- Retains the rod seal between the cylinder and crank room of a cryopump's helium drive.
- Datum: a shoulder in the drive's valve plate, 15 to 17 mm across, facing down to the cylinder.
- Above it: the seal, 14 mm outside and 4 mm high, in a 14 mm bore that ends on a web at +6 mm. It must not be squeezed endways. Its lips face down and need the cylinder's gas pressure.
- Below it: a 17 mm bore to −1.5 mm, then an M18 x 1 thread to the plate's lower face at −10 mm. A displacer comes within 1 mm of that face.
- The rod, 9.95 mm across, is already in place when this part goes in. It slides 25 mm, 72 cycles a minute, and may drift 0.16 mm sideways as its bushings wear. It must not rub here.
- Load: drag of the rod on the seal, far below the drive's 300 N.
- Dry helium at 7 to 20 bar, no oil.
- 300 a year.

Tightening must not decide how hard the seal is held. The gland therefore stops metal to metal on the plate's shoulder, and its 13.8 mm nose reaches only 1.5 mm beyond. With the web at 6 mm, the 4 mm seal keeps 0.5 mm of end play.

The bore is 10.5 mm, which leaves 0.275 mm a side round the rod. That covers the 0.16 mm of drift, and the same gap leads cylinder gas to the seal's lips.

Because the rod fills the middle, no ordinary screwdriver can reach. A slot 2 mm wide and 2 mm deep across the lower end takes a tubular driver that slides over the rod. That end stops at −9 mm, 1 mm inside the plate, so the displacer clears it.

Six millimetres of M18 x 1 thread is ample: even 300 N would shear it at only 300 / (π × 17 × 6) = 1 MPa. Thread lock keeps it from working loose.

It is turned from 303 bar, which threads cleanly; nothing here is welded.

CAD program (CadQuery, mm):

```python
"""Seal gland."""

import cadquery as cq


def steps(z, *lands):
    """Outline [(r, z), ...] of a round piece that starts at z; each land is (diameter, z of its end)."""
    outline = []
    for d, end in lands:
        outline += [(d / 2, z), (d / 2, end)]
        z = end
    return outline


ROD_PASS = 10.5  # the gland's bore: the rod stays clear of it as the bushings wear
SEAL_GLAND_OUT, SEAL_GLAND_SLOT = steps(-9, (18, -3), (16.5, 0), (13.8, 1.5)), 2

bottom, top = SEAL_GLAND_OUT[0][1], SEAL_GLAND_OUT[-1][1]

slot = (
    cq.Workplane("XY", origin=(0, 0, bottom))
    .box(20, SEAL_GLAND_SLOT, SEAL_GLAND_SLOT, centered=(True, True, False))
)

gland = (
    cq.Workplane("XZ")
    .polyline([(0, bottom), *SEAL_GLAND_OUT, (0, top)])
    .close()
    .revolve(360, (0, 0), (0, 1))
    .faces(">Z")
    .workplane(origin=(0, 0, top))
    .hole(ROD_PASS)
    .cut(slot)
)

result = gland
```
